The structural middle of a model-car steering servo carries the motor, gear pins and lower output bearing, and is held by M3 screws, 48 x 10 mm apart, in a 41.5 x 20.5 mm chassis opening. Heights are from the servo's underside and y from the case's centre: covers meet it at 4.6 and 19.2, the lower one with a 17.7 x 39.2 mm lip 1 mm high; on the centre line are a 16 mm motor (y -11.3, front face 19.4, 4 mm pilot), three 1.5 mm pins (y -15.8, -7.4, 0.7; within 0.025), and a 10 x 2.5 mm bearing (y 10.9, underside 15.0) over a potentiometer whose mounting face is at 14.2, while the 17.2 mm output wheel above that bearing starts at 17.7. Four M2 screws, 14.8 x 36.2 mm apart, run through it from the lower cover to the upper, whose socket is 17.8 x 39.3 mm, and a 0.5 mm cord seals each joint. Two M1.6 screws, 12 mm apart, hold the motor from above. At y 3.2 one M2 screw holds the potentiometer, which has a 7.3 mm pilot, and two M1.6 screws, 10 mm apart, hold the circuit board, whose upper face is at 4.6. The horn pushes sideways with 74 N at height 29.2, the motor gives off up to 23 W for seconds, and 2,000 are needed a year.

The gear centres depend on this part, and it must shed the motor's heat, so it is milled from 6061-T6 and anodised. Body and bays are cut from below. The deck, with its bearing seat, pilot bore and pin holes, is cut from above in one setting.

The deck is 1.4 mm thick over the motor and sinks to 17.5 for the output wheel. A rim of 17.7 x 39.2 mm, 1.6 mm high, locates the top cover. The pin holes are 1.49 mm, for a press fit. The bearing seat is 9.99 mm and grips its ring; 0.8 mm of metal remains below it.

The tabs are 2.1 mm thick. The horn's force acts 12.1 mm above their underside, which puts about 45 N on each screw, 3.5 mm from the wall: 157 N mm on half a tab, or 22 MPa. Their 4.5 mm holes, 49 mm apart, accept the 48 mm pattern. The walls are 1.9 mm beside the motor.

The model, in CadQuery:

```python
"""Middle case."""

import math
import cadquery as cq

WIDTH = 20
LENGTH = 41
CORNER = 1  # chamfer of the upright corners
EDGE = 0.2  # broken edges
LEAD_IN, LEAD_ANGLE = 0.3, 30  # length and slope of the lead-ins
LEAD_RISE = LEAD_IN * math.tan(math.radians(LEAD_ANGLE))
Z_SEAM = 4.6  # bottom cover to middle case
Z_TAB = 19.2  # tab tops, middle case to top cover
TAB_THICK, TAB_WIDTH, TAB_LENGTH, TAB_CORNER = 2.1, 19.5, 54.4, 1.8
MOUNT_PITCH = (10, 49)  # with M3 screws these holes take the standard 10 x 48 servo bay
MOUNT_D, MOUNT_SLOT = 4.5, 2.6

# module and teeth of each gear
MOTOR_PINION = (0.3, 7)
WHEEL_1 = (0.3, 23)
PINION_1 = (0.3, 11)
WHEEL_2 = (0.3, 45)
PINION_2 = (0.3, 12)
WHEEL_3 = (0.3, 42)
PINION_3 = (0.4, 9)
OUTPUT_WHEEL = (0.4, 42)
PIN_LONG = 10
PIN_ROOM = 0.3
PIN_PRESS = 1.49
FLOAT = 0.1  # end play above a gear or bearing


def centres(pinion, wheel):
    module, pinion_teeth = pinion
    _, wheel_teeth = wheel
    return module * (pinion_teeth + wheel_teeth) / 2


Y_OUT = 10.9
Y_GEAR_3 = Y_OUT - centres(PINION_3, OUTPUT_WHEEL)
Y_GEAR_2 = Y_GEAR_3 - centres(PINION_2, WHEEL_3)
Y_GEAR_1 = Y_GEAR_2 - centres(PINION_1, WHEEL_2)
Y_MOTOR = Y_GEAR_1 + centres(MOTOR_PINION, WHEEL_1)
Z_GEAR_12 = 21.7  # undersides of gears 1 and 2
Z_PIN_TOPS = (25.7, 25.7, 25.4)  # the pins are pressed in to these heights
BEARING_D = 10
BEARING_WIDTH = 2.5
Z_LOWER_BEARING = 15
LOWER_SEAT_D = BEARING_D - 0.01  # grips its ring; the cover slips over the upper one
Z_DECK = 20.8
RIM_WIDTH, RIM_LENGTH, RIM_CORNER, RIM_WALL = 17.7, 39.2, 1.5, 0.5
LIP_PLAY = 0.1
SEAL_STEP_WIDTH = 0.6
SEAL_STEP_DEPTH = 0.4
SCREW_PITCH = (14.8, 36.2)
SCREW_D = 2
SCREW_CLEAR = 2.2
Z_WELL = Z_LOWER_BEARING + BEARING_WIDTH  # floor of the gear well
WELL_START, WELL_CORNER = -4.5, 1.1
WHEEL_ROOM_R = 8.8
MOTOR_WALL_R = 9
RIM_WINDOW = 6.8  # the rim is open where the output wheel comes close
NOTCH_MOUTH, NOTCH_BACK, NOTCH_DEPTH = 8, 4.8, 1.8  # over the motor's edge
PIN_BOSS_D = 3
Z_PIN_BOSS = Z_GEAR_12 - FLOAT / 2
CUP_D, CUP_BORE, Z_CUP, Z_CUP_FLOOR = 4.3, 3.4, 21.8, 20.7  # round the motor screws
MOTOR_ROOM_D = 16.2
BAY_WIDTH, BAY_START, BAY_END, BAY_CORNER, Z_BAY = 17.4, -6.5, 19.4, 2.1, 14.2  # for the potentiometer
BAY_BOSS_R = 1.9
RELIEF_WEB, Z_RELIEF = 4, 16.5  # two pockets in the bay's roof, beside the long pin
BOARD_SCREW_PITCH, BOARD_BOSS_D, BOARD_TAP_DRILL, BOARD_TAP_DEPTH, BOARD_DRILL_DEPTH = 10, 3.6, 1.25, 3.9, 4.6  # two ribs carry the board
LIP_HEIGHT = 1
Z_MOTOR = 19.4
SMALL_SCREW_D = 1.6
SMALL_SCREW_CLEAR = 1.8
MOTOR_SCREW_PITCH = 12
MOTOR_PILOT_D = 4
POT_PILOT_D = 7.5
POT_EAR_REACH = 7.7
SCREW_PLACES = [(sx * SCREW_PITCH[0] / 2, sy * SCREW_PITCH[1] / 2) for sy in (-1, 1) for sx in (-1, 1)]
MOUNT_PLACES = [(sx * MOUNT_PITCH[0] / 2, sy * MOUNT_PITCH[1] / 2) for sy in (-1, 1) for sx in (-1, 1)]
MOTOR_SCREW_PLACES = [(s * MOTOR_SCREW_PITCH / 2, Y_MOTOR) for s in (-1, 1)]
PIN_PLACES = [(0, Y_GEAR_1), (0, Y_GEAR_2), (0, Y_GEAR_3)]
Y_POT_SCREW = Y_OUT - POT_EAR_REACH
BOARD_SCREW_PLACES = [(s * BOARD_SCREW_PITCH / 2, Y_POT_SCREW) for s in (-1, 1)]
Z_SOCKET = Z_SEAM + LIP_HEIGHT + FLOAT
DECK_PIN_HOLES = list(zip(PIN_PLACES, (Z_PIN_BOSS, Z_PIN_BOSS, Z_WELL), (Z_MOTOR - EDGE, Z_MOTOR - EDGE, Z_PIN_TOPS[2] - PIN_LONG - PIN_ROOM)))


def level(z):
    return cq.Workplane("XY", origin=(0, 0, z))


def prism(outline, bottom, top):
    return level(bottom).placeSketch(outline).extrude(top - bottom)


def case_outline():
    return cq.Sketch().rect(WIDTH, LENGTH).vertices().chamfer(CORNER).reset()


def tab_outline():
    return cq.Sketch().rect(TAB_WIDTH, TAB_LENGTH).vertices().chamfer(TAB_CORNER).reset()


def mount_holes():
    """Each opens to the end of its tab."""
    return (
        cq.Sketch()
        .push(MOUNT_PLACES)
        .circle(MOUNT_D / 2)
        .reset()
        .rarray(MOUNT_PITCH[0], TAB_LENGTH, 2, 2)
        .rect(MOUNT_SLOT, TAB_LENGTH - MOUNT_PITCH[1])
        .reset()
        .clean()
    )


def rim_outline(grow=0):
    return (
        cq.Sketch()
        .rect(RIM_WIDTH + 2 * grow, RIM_LENGTH + 2 * grow)
        .vertices()
        .fillet(RIM_CORNER + grow)
        .reset()
    )


def well_outline():
    """The sunk part of the deck, for pinion 3 and the output wheel."""
    return (
        cq.Sketch()
        .push([(0, (WELL_START + Y_OUT) / 2)])
        .rect(RIM_WIDTH - 2 * RIM_WALL, Y_OUT - WELL_START)
        .reset()
        .push([(0, Y_MOTOR)])
        .circle(MOTOR_WALL_R, mode="s")
        .reset()
        .clean()
        .vertices("<Y")
        .fillet(WELL_CORNER)
        .reset()
        .push([(0, Y_OUT)])
        .circle(WHEEL_ROOM_R)
        .reset()
        .clean()
    )


def rim_gaps():
    """Three windows round the output wheel and the notch over the motor."""
    y = -RIM_LENGTH / 2
    notch = [
        (NOTCH_MOUTH / 2, y),
        (NOTCH_BACK / 2, y + NOTCH_DEPTH),
        (-NOTCH_BACK / 2, y + NOTCH_DEPTH),
        (-NOTCH_MOUTH / 2, y),
        (-NOTCH_MOUTH / 2, y - NOTCH_DEPTH),
        (NOTCH_MOUTH / 2, y - NOTCH_DEPTH),
    ]
    reach = WIDTH / 2 + RIM_WINDOW / 2
    return (
        cq.Sketch()
        .polygon(notch + notch[:1])
        .vertices(">Y")
        .fillet(WELL_CORNER)
        .reset()
        .push([(0, Y_OUT)])
        .rect(WIDTH + RIM_WINDOW, RIM_WINDOW)
        .reset()
        .push([(0, Y_OUT + reach / 2)])
        .rect(RIM_WINDOW, reach)
        .reset()
        .clean()
    )


def bay_outline():
    return (
        cq.Sketch()
        .push([(0, (BAY_START + BAY_END) / 2)])
        .rect(BAY_WIDTH, BAY_END - BAY_START)
        .reset()
        .push(SCREW_PLACES[2:])
        .circle(BAY_BOSS_R, mode="s")
        .reset()
        .push([(2 * x, y) for x, y in BOARD_SCREW_PLACES])
        .slot(BOARD_SCREW_PITCH, BOARD_BOSS_D, mode="s")
        .reset()
        .clean()
        .vertices("<X or >X or >Y")
        .fillet(BAY_CORNER)
        .reset()
    )


def relief_outline():
    length = Y_POT_SCREW - BOARD_BOSS_D / 2 - BAY_START
    return (
        cq.Sketch()
        .push([(s * (BAY_WIDTH + RELIEF_WEB) / 4, BAY_START + length / 2) for s in (-1, 1)])
        .rect((BAY_WIDTH - RELIEF_WEB) / 2, length)
        .reset()
        .vertices()
        .fillet(BAY_CORNER)
        .reset()
    )


def led_hole(d, depth):
    """A flat-ended hole down from the origin, with a lead-in at its mouth."""
    return (
        cq.Workplane("XZ")
        .polyline([(0, 0), (d / 2 + LEAD_RISE, 0), (d / 2, -LEAD_IN), (d / 2, -depth), (0, -depth)])
        .close()
        .revolve(360, (0, 0, 0), (0, 1, 0))
    )


case = (
    prism(tab_outline(), Z_TAB - TAB_THICK, Z_TAB)
    .faces(">Z")
    .edges()
    .chamfer(EDGE)
    .cut(prism(mount_holes(), Z_TAB - TAB_THICK, Z_TAB))
    .union(prism(case_outline(), Z_SEAM, Z_TAB))
)

# gear deck
case = (
    case.union(prism(rim_outline(), Z_TAB, Z_DECK - LEAD_IN))
    .union(level(Z_DECK - LEAD_IN).placeSketch(rim_outline()).extrude(LEAD_IN, taper=LEAD_ANGLE))
    .cut(prism(well_outline(), Z_WELL, Z_DECK))
    .cut(prism(rim_gaps(), Z_TAB, Z_DECK))
    .union(level(Z_DECK).pushPoints(PIN_PLACES[:2]).circle(PIN_BOSS_D / 2).extrude(Z_PIN_BOSS - Z_DECK))
    .union(level(Z_DECK).pushPoints(MOTOR_SCREW_PLACES).circle(CUP_D / 2).extrude(Z_CUP - Z_DECK))
)

# underside: seal step, socket for the lip, bay, motor room and the board's two seats
board_seats = (
    level(Z_SEAM)
    .center(0, Y_POT_SCREW)
    .polarArray(BOARD_SCREW_PITCH / 2, 0, 360, 2)
    .circle(BOARD_BOSS_D / 2)
    .extrude(Z_SOCKET - Z_SEAM)
)
case = (
    case.cut(prism(rim_outline(SEAL_STEP_WIDTH), Z_SEAM, Z_SEAM + SEAL_STEP_DEPTH))
    .cut(prism(rim_outline(LIP_PLAY), Z_SEAM, Z_SOCKET))
    .cut(prism(bay_outline(), Z_SEAM, Z_BAY))
    .cut(level(Z_SEAM).center(0, Y_MOTOR).circle(MOTOR_ROOM_D / 2).extrude(Z_MOTOR - Z_SEAM))
    .cut(prism(relief_outline(), Z_BAY, Z_RELIEF))
    .union(board_seats)
    .cut(level(Z_SEAM).pushPoints(BOARD_SCREW_PLACES).circle(SMALL_SCREW_D / 2).extrude(BOARD_TAP_DEPTH))
    .cut(level(Z_SEAM).pushPoints(BOARD_SCREW_PLACES).circle(BOARD_TAP_DRILL / 2).extrude(BOARD_DRILL_DEPTH))
)

# seats and holes
case = case.cut(led_hole(LOWER_SEAT_D, BEARING_WIDTH).translate((0, Y_OUT, Z_WELL)))
for place, mouth, end in DECK_PIN_HOLES:
    case = case.cut(led_hole(PIN_PRESS, mouth - end).translate((*place, mouth)))
case = (
    case.copyWorkplane(level(Z_CUP))
    .pushPoints([(0, Y_OUT)])
    .hole(POT_PILOT_D)
    .pushPoints([(0, Y_MOTOR)])
    .hole(MOTOR_PILOT_D)
    .pushPoints(MOTOR_SCREW_PLACES)
    .cboreHole(SMALL_SCREW_CLEAR, CUP_BORE, Z_CUP - Z_CUP_FLOOR)
    .pushPoints(SCREW_PLACES)
    .hole(SCREW_CLEAR)
    .pushPoints([(0, Y_POT_SCREW)])
    .hole(SCREW_D)  # M2
)

result = case
```
